- The driven-from-outside member of a gear pump: 2.1 ml a turn, 20 MPa, 1,400 r/min.
- Datum: middle of the gear's width, on its axis; minus is toward the motor.
- Mating gear: same tooth count, axis 22 mm away. Both turn in bores of 25, between flat blocks 10.2 apart.
- Bushes 12 in bore and 15 long begin 0.5 mm inside each block. The rear one has a closed cover behind it at 21.1.
- Rotary seal for a 12 mm shaft, lip at -43. It is pushed on from the motor end.
- Drive: a coupling with a slot 5.3 wide, open at -52.1, floor at -65.1. Torque up to 10.2 N m.
- Oil pressure pushes the gear sideways with about 4.2 kN.
- Lubricated by the pumped oil; the coupling end is greased and dry of oil.
- 2,000 per year.

Small centres and high pressure leave no room for a gear keyed on a shaft, so teeth and shaft are one piece of 16MnCr5, hobbed, case-hardened and ground.

Fourteen teeth of module 1.5 are few enough to be undercut at 20°, so the profile is shifted by 0.37, which also suits the 22 mm centres. At 10.1 wide and 24.94 over the tips, the pair displaces 2.09 ml.

The journals are 11.96. Each carries 2.1 kN at 8 mm from the gear's face: 16.8 N m, or about 100 MPa in bending. This bending reverses with every turn, and a crack would start in a sharp corner between journal and gear face, which a grinding wheel cannot make anyway. So both corners have a radius of 0.4. That clears the bushes, which begin 0.5 mm inside their blocks, and keeps the peak at about 220 MPa, which this steel takes.

The motor end becomes a tang 5 thick and 11 across. At 10.2 N m its torsional shear is about 150 MPa, which this steel takes. It is smaller than the journal so that the seal's lip passes over it, then climbs a 2 mm ramp. A 0.8 mm lead-in helps it into the slot, and 0.5 mm remains at the slot's floor.

CAD program (FreeCAD, mm):

```python
"""Drive gear."""

import math
import FreeCAD as App
import Part
from FreeCAD import Vector

SPIGOT_H = 14
COUPLING_FRONT = 3
COUPLING_FLOAT = 0.5
SLOT_FLOOR = -10
MODULE = 1.5
TEETH = 14
SHIFT = 0.37
BACKLASH = 0.06
TIP_D = 24.94
GEAR_W = 10.1
JOURNAL_D = 11.96
JOURNAL_L = 15.5
CORNER_R = 0.4  # between journal and gear face; the bushes begin 0.5 from the face
TANG_T, TANG_R, TANG_END, TANG_ROOT = 5, 0.5, SLOT_FLOOR + COUPLING_FLOAT, COUPLING_FRONT + 1  # its greased play takes up the shafts' offset
TANG_D, TANG_LEAD, SHAFT_RAMP = 11, 0.8, 2  # the shaft seal's lip clears the tang, and rides up the ramp behind it
COVER_T, BUSH_BLOCK_L, END_FLOAT = 20, 16, 0.1
BODY_L = 2 * BUSH_BLOCK_L + GEAR_W + END_FLOAT
BODY_Z = SPIGOT_H + COVER_T
GEAR_Z = BODY_Z + BODY_L / 2


def turned(*profile):
    """The solid that a closed list of (diameter, z) gives about the z axis."""
    points = [Vector(0, d / 2, z) for d, z in profile]
    face = Part.Face(Part.makePolygon(points + points[:1]))
    return face.revolve(Vector(0, 0, 0), Vector(0, 0, 1), 360)


def polar(r, angle):
    return Vector(r * math.cos(angle), r * math.sin(angle), 0)


def spline(points):
    curve = Part.BSplineCurve()
    curve.interpolate(points)
    return curve.toShape()


def gear_section():
    """20 degree involute teeth, one of them on +x."""
    angle, pitch = math.radians(20), MODULE * TEETH / 2
    base, root = pitch * math.cos(angle), pitch + MODULE * (SHIFT - 1.25)
    half = (MODULE * (math.pi / 2 + 2 * SHIFT * math.tan(angle)) - BACKLASH) / (2 * pitch) + math.tan(angle) - angle

    def flank(r, side, turn):
        roll = math.acos(min(1, base / r))
        return polar(r, turn + side * (half - math.tan(roll) + roll))

    radii = [base + (TIP_D / 2 - base) * (k / 5) ** 1.5 for k in range(6)]
    step = 2 * math.pi / TEETH
    edges = []
    for k in range(TEETH):
        rise, fall = ([flank(r, s, k * step) for r in radii] for s in (-1, 1))
        edges.append(spline(rise))
        edges.append(Part.Arc(rise[-1], polar(TIP_D / 2, k * step), fall[-1]).toShape())
        edges.append(spline(fall))
        edges.append(Part.Arc(fall[0], polar(root, (k + 0.5) * step), flank(base, -1, (k + 1) * step)).toShape())
    return Part.Face(Part.Wire(edges))


def journal_end(side):
    end = side * (GEAR_W / 2 + JOURNAL_L)
    return [(JOURNAL_D - 1, end), (JOURNAL_D, end - side * 0.5)]


def tang_end():
    start, root = TANG_END - GEAR_Z, TANG_ROOT - GEAR_Z
    return [(TANG_D - 1, start), (TANG_D, start + 0.5), (TANG_D, root), (JOURNAL_D, root + SHAFT_RAMP)]


def gear_on_shaft(front):
    profile = front + journal_end(1)[::-1]
    section = gear_section()
    upper, lower = (section.extrude(Vector(0, 0, s * GEAR_W / 2)) for s in (1, -1))
    shaft = turned((0, profile[0][1]), *profile, (0, profile[-1][1]))
    gear = upper.fuse(lower).removeSplitter().fuse(shaft).removeSplitter()
    corners = [edge for edge in gear.Edges if all(
        abs(math.hypot(v.X, v.Y) - JOURNAL_D / 2) < 1e-4 and abs(abs(v.Z) - GEAR_W / 2) < 1e-4 for v in edge.Vertexes)]
    return gear.makeFillet(CORNER_R, corners)


def tang_flat():
    """What is cut away on the +y side of the tang."""
    start, root, flat = TANG_END - GEAR_Z, TANG_ROOT - GEAR_Z, TANG_T / 2
    corner = TANG_R * (1 - math.sqrt(0.5))
    arc = Part.Arc(
        Vector(-JOURNAL_D, flat + TANG_R, root),
        Vector(-JOURNAL_D, flat + corner, root - corner),
        Vector(-JOURNAL_D, flat, root - TANG_R),
    ).toShape()
    sides = Part.makePolygon([
        Vector(-JOURNAL_D, flat, root - TANG_R),
        Vector(-JOURNAL_D, flat, start + TANG_LEAD),
        Vector(-JOURNAL_D, flat - 2 * TANG_LEAD, start - TANG_LEAD),
        Vector(-JOURNAL_D, JOURNAL_D, start - TANG_LEAD),
        Vector(-JOURNAL_D, JOURNAL_D, root),
        Vector(-JOURNAL_D, flat + TANG_R, root),
    ])
    return Part.Face(Part.Wire([arc] + sides.Edges)).extrude(Vector(2 * JOURNAL_D, 0, 0))


gear = gear_on_shaft(tang_end())

# two flats leave the tang, with a lead-in on each
flat = tang_flat()
gear = gear.cut(flat).cut(flat.rotated(Vector(0, 0, 0), Vector(0, 0, 1), 180))

result = gear.removeSplitter()
Part.show(result)
```
